- A small door in the side of a packaging machine, opened to check and change pump oil and to empty a liquid bowl.
- It closes an opening 200 mm wide and 340 mm high in 1 mm sheet, from outside.
- Datum: middle of the opening.
- Hinge: a weld-on butt hinge, 200 mm long, with its pin upright 111 mm behind the datum. The door swings 180°.
- Lock: a quarter-turn cam lock with a 16 mm threaded body, flats 14 mm apart, held by a nut 24 mm across flats. Its tongue reaches 32 mm from the axis and grips behind the sheet. The key stays in while the door is open and serves as the pull.
- Mains parts lie behind, so it must stay shut without the key.
- Wiped daily in a damp, salty room.
- Make 600 a year.

The door lies on the outside of the sheet and laps the opening by 10 mm all round, which makes it 220 × 360 mm. Wiping water then has to creep 10 mm behind it before it gets in.

It is a flat piece of stainless steel 304, 2 mm thick. At that thickness it needs no folded edges, so laser cutting finishes it, and the hinge leaf is welded to sound metal. It weighs 220 × 360 × 2 mm × 7.9 g/cm³ = 1.25 kg.

The lock sits 76 mm ahead of the middle, at half height. The opening's edge is 24 mm further on, so the 32 mm tongue grips 8 mm of sheet, while the nut's corners stay 10 mm inside the opening.

Its hole is a 16.3 mm circle with two flats 14.3 mm apart. In a round hole the lock's body would turn with the key.

The corners are rounded to 10 mm.

The model, in OpenSCAD:

```openscad
// Oil hatch.

$fn = 96;

HATCH_OPENING = [200, 340];
HATCH_LAP = 10;
HATCH_T = 2;
HATCH_W = HATCH_OPENING[0] + 2 * HATCH_LAP;
HATCH_H = HATCH_OPENING[1] + 2 * HATCH_LAP;
LOCK_OFFSET = 76;
LOCK_D = 16;
LOCK_FLATS = 14;
eps = 0.01;

module rounded(width, height, radius) {
    offset(r = radius)
        square([width - 2 * radius, height - 2 * radius], center = true);
}

difference() {
    linear_extrude(HATCH_T)
        rounded(HATCH_W, HATCH_H, HATCH_LAP);

    // two flats keep the lock from turning
    translate([-LOCK_OFFSET, 0, -eps])
        linear_extrude(HATCH_T + 2 * eps)
            intersection() {
                circle(d = LOCK_D + 0.3);
                square([LOCK_FLATS + 0.3, 2 * LOCK_D], center = true);
            }
}
```
